- Side wall of a gantry's box-shaped leg, on the side that faces the work.
- Heights from the floor, widths from the leg's centreline. It stands on a foot flange at 374 mm and ends under a plate at 3,070 mm.
- It closes two bent face plates, whose outer surfaces are 1,300 mm apart up to 510 mm, taper to 580 mm at 1,320 mm, and then run straight up. Their bends are 32 mm outside radius below and 20 mm above.
- A drive motor stands inside. Its plug, at 640 mm, must be within reach, and a bundle of leads enters at 950 mm.
- Load: a run into the buffers can push the leg's top, at 3,900 mm, along the track with up to 31 kN. An equal wall opposite takes half.
- Twelve a year.

Access and stiffness pull against each other here: the motor's plug and the leads need a large opening in a wall that braces the leg. The wide foot settles it, because the opening can sit where the plate is broadest.

The window is 300 by 630 mm, from 480 to 1,110 mm high, with 25 mm corners so that no crack starts there. At its upper edge the plate is still 766 mm wide, with 466 mm of steel left. Half of 31 kN on a lever of 2.79 m gives 43 kN m there, and about 39 MPa. The waist at 1,320 mm is weaker: 40 kN m on 12 × 580² / 6 = 6.7 × 10⁵ mm³ gives about 59 MPa, still well under S235's yield.

The wall is 12 mm plate, laser cut in one piece. Its outline follows the face plates' outer surface, bends included, so the weld gap stays even.

The model, in FreeCAD:

```python
"""Tall leg inner side."""

import math
import FreeCAD as App
import Part
from FreeCAD import Vector

PLATE, PAD = 12, 20
SLEEPER = (860, 200, 20)
GIRDER_H = 200
GIRDER_TOP = SLEEPER[2] + GIRDER_H
GUIDE_HEIGHT = 70  # size 45 profile rail and its narrow block
SKIM = 1
RUNNER = (590, 1400, 40)
RUNNER_Z = GIRDER_TOP + PAD + GUIDE_HEIGHT - SKIM
RUNNER_TOP = RUNNER_Z + RUNNER[2]
LEG_D, FOOT_L = 580, 1300
FOOT = (400, 1400, 25)
FOOT_TOP, TOE_Z, KNEE_Z = RUNNER_TOP + FOOT[2], 510, 1320
KINK_Z = 3070
LEG_WINDOW = (-150, 150, 480, 1110)


def outline(points):
    """A face inside the corners (x, y) or (x, y, radius)."""
    ends, edges = [], []
    for before, corner, after in zip(points[-1:] + points[:-1], points, points[1:] + points[:1]):
        here = Vector(*corner[:2])
        if len(corner) == 2:
            ends.append((here, here, None))
            continue
        u, v = (Vector(*before[:2]) - here).normalize(), (Vector(*after[:2]) - here).normalize()
        half = math.acos(u.dot(v)) / 2
        a, b = here + u * (corner[2] / math.tan(half)), here + v * (corner[2] / math.tan(half))
        middle = here + (u + v).normalize() * (corner[2] / math.sin(half) - corner[2])
        ends.append((a, b, Part.Arc(a, middle, b).toShape()))
    for (_, b, arc), (a, _, _) in zip(ends, ends[1:] + ends[:1]):
        if arc is not None:
            edges.append(arc)
        if (a - b).Length > 1e-6:
            edges.append(Part.LineSegment(b, a).toShape())
    return Part.Face(Part.Wire(edges))


def oblong(x0, x1, y0, y1, r):
    return [(x, y, r) for x, y in ((x0, y0), (x1, y0), (x1, y1), (x0, y1))]


def prism(points, z0, z1):
    face = outline(points)
    face.translate(Vector(0, 0, z0))
    return face.extrude(Vector(0, 0, z1 - z0))


def skin_of(path, t, r, side):
    """The left (1) or right (-1) surface of a folded sheet, as corners with their radii."""
    path = [Vector(*p) for p in path]
    ways = [(b - a).normalize() for a, b in zip(path, path[1:])]
    points = []
    for here, u, v in zip(path, ways[:1] + ways, ways + ways[-1:]):
        p = here + Vector(-u.y - v.y, u.x + v.x, 0) * (side * t / 2 / (1 + u.dot(v)))
        turn = u.cross(v).z
        points.append((p.x, p.y) if abs(turn) < 1e-9 else (p.x, p.y, r + t * (turn * side < 0)))
    return points


# the middle line of the sheet
waist, toe = (LEG_D - PLATE) / 2, (FOOT_L - PLATE) / 2
leg_fold = [(toe, FOOT_TOP), (toe, TOE_Z), (waist, KNEE_Z), (waist, KINK_Z)]

edge = skin_of(leg_fold, PLATE, 20, -1)
side = prism(edge + [(-p[0], *p[1:]) for p in edge[::-1]], 0, PLATE)
window = prism(oblong(*LEG_WINDOW, 25), 0, PLATE)

result = side.cut(window)
Part.show(result)
```
